- Joins a jack's crank to its lifting rod, which swings on it through half a turn per lift.
- Datum: the crank's inner side, measured outward along the pin; mm.
- 0 to 15: the crank, with a plain 16 bore whose mouth is chamfered on the outer side. The pin must not turn or move in it.
- 15 to 16: a 0.5 shim ring, with play.
- 16 to 26: the rod, with a PTFE-lined bush of 16 bore. It must come off for service.
- Clearance: a bearing plate lies 2 inside the datum, and a frame rail 39 outside it.
- Load: up to 1.8 kN across the pin, at the rod's middle.
- 600 a year; dry, indoors.

The two halves of this pin want different fits. In the crank it is 16.04 mm, for a press fit that needs no screw. Past the crank it drops to 15.96 mm and runs freely in the bush. Both diameters are turned in one chucking, so they share an axis.

The load acts 6 mm outside the crank: 1,800 N × 6 mm is 10.8 N m, or 27 MPa in a 16 mm pin. Pressure on the bush is 1,800 / (16 × 10), about 11 MPa. C45, blackened, is ample.

A circlip in a groove at 26.2 mm keeps the rod on and lets it off again. The pin ends at 30 mm, well short of the rail. Its inner end has a 1 mm taper to start the press, and stops 0.5 mm inside the crank.

The part in CadQuery (millimetres):

```python
"""Crank pin."""

import cadquery as cq

PLATE = 10
ROCK_PIN_D = 16
CHEEK_X = 170
CHEEK = 20
CRANK_X = CHEEK_X + CHEEK + 2
CRANK = 15
PIN_D = 16
ROD_X = CRANK_X + CRANK + 1
CIRCLIP, CLIP_WIDTH = {10: (9.6, 1.8, 3.3), 15: (14.3, 2.2, 3.6), 16: (15.2, 2.2, 3.7)}, 1.1  # DIN 471: groove, back and lugs


def half_section(points):
    """A turned piece's half section through (diameter, z) points, in the XZ plane."""
    return cq.Workplane("XZ").polyline([(d / 2, z) for d, z in points]).close()


CLIP_GROOVE = CIRCLIP[ROCK_PIN_D][0]
PIN_GROOVE = ROD_X - CRANK_X + PLATE + 0.2

run, end = PIN_D - 0.04, PIN_GROOVE + 3.8
pin = half_section([
    (0, 0.5), (PIN_D - 1, 0.5), (PIN_D + 0.04, 1.5), (PIN_D + 0.04, CRANK), (run, CRANK + 0.5), (run, PIN_GROOVE),
    (CLIP_GROOVE, PIN_GROOVE),
    (CLIP_GROOVE, PIN_GROOVE + CLIP_WIDTH), (run, PIN_GROOVE + CLIP_WIDTH), (run, end - 0.6), (run - 1.2, end), (0, end),
]).revolve(360, (0, 0, 0), (0, 1, 0))

result = pin
```
